- One at each end of a row of three button cells: it presses on the row and leads the current out.
- Datum: the cells' axis, level, and the middle of the bay; mm.
- Cells: 11.6 diameter, each 5.0 to 5.4 thick.
- End walls: 9.8 from the middle on both sides. Against each, the bay's roof has a window 5.3 wide and 3.1 along the row.
- Holder: along the window's wall side a slot 7.9 × 0.45, whose ledges lie 6.1 above the axis. A cover closes it 12.3 above the axis.
- The bay's lid lies 6.1 below the axis, and 5.9 at one end.
- Fitted from above with its lead already soldered on; no other fixing.
- Force: enough for a steady 0.11 A with the thinnest cells, yet easy to load by hand.
- Cells are changed often. 400,000 a year.

With the thickest cells only 1.7 mm is left at each end, and with the thinnest 2.3 mm. A hairpin gives a long soft spring in that space. I stamp and bend it from 0.15 mm strip of 301 stainless, nickel plated so that it takes solder.

The strip is 5 mm wide. Its back runs 10.5 mm down the wall, turns through 178° at 0.6 mm radius, and comes up again as a 6.2 mm leaf. The last 1.2 mm bends back by 25°, so a rounded edge touches the cell and nothing catches when cells slide in.

Free, the leaf stands 11° further out. That should press with about 1.9 N on the thickest cells and 0.8 N on the thinnest. The bottom of the bend is loaded most: at 1.9 N and 6.9 mm it sees 13.1 / 0.0188 = 700 MPa, which hard-rolled 301 stands.

At the top the strip widens to a 7.6 mm tag. Its shoulders hang on the ledges, and 6 mm of height leaves room for the solder joint below the cover.

The model, in CadQuery:

```python
"""Contact. A hairpin spring, drawn as the cells press it. Its back lies on z = 0, and its wide tag points to -y from the shoulders at y = 0."""

import math

import cadquery as cq

STRIP = 0.15
CONTACT_WIDTH = 5
TAG_WIDTH = 7.6
TAG_LENGTH = 6
CONTACT_FLATS, CONTACT_BENDS, CONTACT_RADIUS = (10.5, 6.2, 1.2), (178, 25), 0.6


def chord(radius, start, end):
    """The step from end to end of a left-hand bend between two headings."""
    a, b = math.radians(start), math.radians(end)
    return radius * (math.sin(b) - math.sin(a)), radius * (math.cos(a) - math.cos(b))


back, middle, tip = CONTACT_FLATS
middle_angle = CONTACT_BENDS[0]
tip_angle = sum(CONTACT_BENDS)
outer = CONTACT_RADIUS + STRIP

contact = (
    cq.Workplane("YZ")
    # out along the outer side of the strip
    .polarLine(back, 0)
    .tangentArcPoint(chord(outer, 0, middle_angle))
    .polarLine(middle, middle_angle)
    .tangentArcPoint(chord(outer, middle_angle, tip_angle))
    .polarLine(tip, tip_angle)
    # across the tip, and home along the inner side
    .polarLine(STRIP, tip_angle + 90)
    .polarLine(tip, tip_angle + 180)
    .tangentArcPoint(chord(CONTACT_RADIUS, tip_angle, middle_angle))
    .polarLine(middle, middle_angle + 180)
    .tangentArcPoint(chord(CONTACT_RADIUS, middle_angle, 0))
    .polarLine(back, 180)
    .close()
    .extrude(CONTACT_WIDTH / 2, both=True)
)
tag = (
    cq.Workplane("XY")
    .box(TAG_WIDTH, TAG_LENGTH, STRIP, centered=(True, False, False))
    .translate((0, -TAG_LENGTH, 0))
)

result = contact.union(tag)
```
